Two parallel suspension links sit on a 30 mm shaft with 62 mm between their facing sides, and this piece holds them apart. An M8 rod through the shaft clamps the whole stack end to end; allow 15 kN. Two parallel keys, 8 mm wide and on opposite sides of the shaft, run unbroken through both links and across the gap; their tops stand 18 mm from the shaft's axis. The links are 44 mm wide at the shaft, and arms move close by, so stay within that width. The place is outdoors and dusty. Six are needed each year.

The keys decide the shape. They cross the gap in one piece, so the bore needs two 8 mm keyways, reaching 18.3 mm from the axis to clear the keys' tops by 0.3 mm. A thin tube would be cut through there. With a 42 mm outside, at least 2.3 mm of wall remains behind each keyway, and the ring still lies within the links' 44 mm.

The end face is about 510 mm² after keyways and chamfers, so 15 kN presses it with 29 MPa, which 6061 takes easily. The bore is 30.1 mm, to slide on the shaft without locating anything. What matters is the 62 mm length: the end faces are turned within a band of 0.02 mm, because a skewed spacer would bend the shaft when the rod is tightened. I turn it from bar and then cut the keyways.

CAD program (build123d, mm):

```python
"""Link spacer."""

from build123d import *

LINK_T = 15
RETAINER_Z = 1
EYE_Z = 78
HOUSING_Z = RETAINER_Z + LINK_T
PIVOT_D = 30
PIVOT_KEYWAY_TO = 18.3
UP = (Align.CENTER, Align.CENTER, Align.MIN)


def stepped(outside, inside=(), edge=0.5):
    """Half section (r, z) of a turned piece from its steps (d, from, to), with every outer corner broken."""
    corners = [(d / 2, z) for d, *ends in outside for z in ends]
    corners += [(d / 2, z) for d, *ends in inside for z in ends][::-1] or [(0, corners[-1][1]), (0, corners[0][1])]
    points = []
    for before, corner, after in zip(corners[-1:] + corners, corners, corners[1:] + corners[:1]):
        a, b = Vector(before) - Vector(corner), Vector(after) - Vector(corner)
        size = min(edge, round(0.3 * min(a.length, b.length), 1))
        if corner[0] and b.cross(a).Z > 0.9 * a.length * b.length and size >= 0.2:
            points += [tuple(Vector(corner) + way.normalized() * size)[:2] for way in (a, b)]
        else:
            points.append(corner)
    return points


def half_section(points):
    with BuildSketch(Plane.XZ) as sketch:
        Polygon(*points, align=None)
    return sketch.sketch


LINK_SPACER_L = EYE_Z - HOUSING_Z
LINK_SPACER = stepped([(42, 0, LINK_SPACER_L)], [(PIVOT_D + 0.1, 0, LINK_SPACER_L)])

with BuildPart() as spacer:
    revolve(half_section(LINK_SPACER), axis=Axis.Z)
    Box(2 * PIVOT_KEYWAY_TO, 8, LINK_SPACER_L, align=UP, mode=Mode.SUBTRACT)

result = spacer.part
```
